Each levelling screw of a heavy instrument stand rests in a foot fixed to a steel deck. Design that foot. Heights are from the deck's top.

- Deck: 7.94 mm thick, tapped M6 x 0.75 right through. Nothing may project below it.
- Levelling screw: its tip must rest at 1.5 mm. The tip is 6.5 mm across up to 3.3 mm, a 3.5 mm waist follows up to 7.7 mm, then 6.5 mm again. An 8 mm thread starts at 9.5 mm.
- The screw turns in the foot and leans up to 1.5° as the stand is levelled.
- The stand must not lift out if it is knocked, yet must be removable for service.
- Worst load: someone lifts the whole 40 kg instrument by its stand and one foot takes it all, 392 N upward.

Three per instrument, so 600 a year, for dry indoor benches.

The foot has to let a screw turn and lean, yet refuse to let it go. It is turned from 303 stainless hexagon bar, 16 mm across flats, so a spanner can tighten it into the deck.

The M6 x 0.75 stud is 7.5 mm long and ends inside the 7.94 mm deck. At its 4.9 mm root, 392 N gives 21 MPa, plus about 100 MPa of bending because the pin catches the screw off centre.

The cup is 7.5 mm wide, which leaves 0.5 mm all round the tip. Leaning by 1.5° uses about 0.2 mm of that over the cup's depth. Its floor is at 1.5 mm and its rim at 9 mm, just under the screw's thread.

A 2 mm cross hole, 3.3 mm off centre and 6.4 mm up, takes a spring pin that can be driven out. The pin passes 0.55 mm clear of the waist, so the screw turns freely. It overlaps the wider tip by 0.95 mm and catches it after 2.1 mm of lift. The hole grazes the cup's wall, so it is drilled before the cup is bored.

CAD program (FreeCAD, mm):

```python
"""Pad."""

import math
import FreeCAD as App
import Part
from FreeCAD import Vector

SPRING_PIN_D = 2
LEVEL_TIP = 6.5
PAD_AF, PAD_H = 16, 9
PAD_CUP = LEVEL_TIP + 1
PAD_FLOOR = 1.5
PAD_STUD = (6, 0.75, 0, -7.5)  # d, pitch, start, end
PAD_PIN = Vector(3.3, 0, 6.4)  # lies in the tip's waist, so that the stand cannot be knocked over


def stud(d, pitch, start, end):
    """A male thread, pointing down, with a relief of two pitches at its shoulder and a chamfered tip."""
    root, relief, bevel = d - 1.5 * pitch, start - 2 * pitch, end + 0.75 * pitch
    neck = Part.makeCylinder(root / 2, start - relief, Vector(0, 0, relief))
    shank = Part.makeCylinder(d / 2, relief - bevel, Vector(0, 0, bevel))
    tip = Part.makeCone(root / 2, d / 2, bevel - end, Vector(0, 0, end))
    return neck.multiFuse([shank, tip])


def hexagon(across_flats, bottom, top):
    """Its corners are chamfered at both ends."""
    small, large, bevel = 0.96 * across_flats, 1.16 * across_flats, 0.06 * across_flats
    radius = across_flats / 2 / math.cos(math.radians(30))
    corners = [
        Vector(radius * math.cos(math.radians(a)), radius * math.sin(math.radians(a)), bottom)
        for a in range(0, 360, 60)
    ]
    profile = Part.Face(Part.makePolygon(corners + corners[:1]))
    prism = profile.extrude(Vector(0, 0, top - bottom))

    lower = Part.makeCone(small / 2, large / 2, bevel, Vector(0, 0, bottom))
    middle = Part.makeCylinder(large / 2, top - bottom - 2 * bevel, Vector(0, 0, bottom + bevel))
    upper = Part.makeCone(large / 2, small / 2, bevel, Vector(0, 0, top - bevel))
    return prism.common(lower.multiFuse([middle, upper]))


pad = hexagon(PAD_AF, 0, PAD_H).fuse(stud(*PAD_STUD))
cup = Part.makeCylinder(PAD_CUP / 2, PAD_H - PAD_FLOOR, Vector(0, 0, PAD_FLOOR))
pin = Part.makeCylinder(SPRING_PIN_D / 2, 2 * PAD_AF, PAD_PIN - Vector(0, PAD_AF, 0), Vector(0, 1, 0))

result = pad.cut(cup).cut(pin).removeSplitter()
Part.show(result)
```
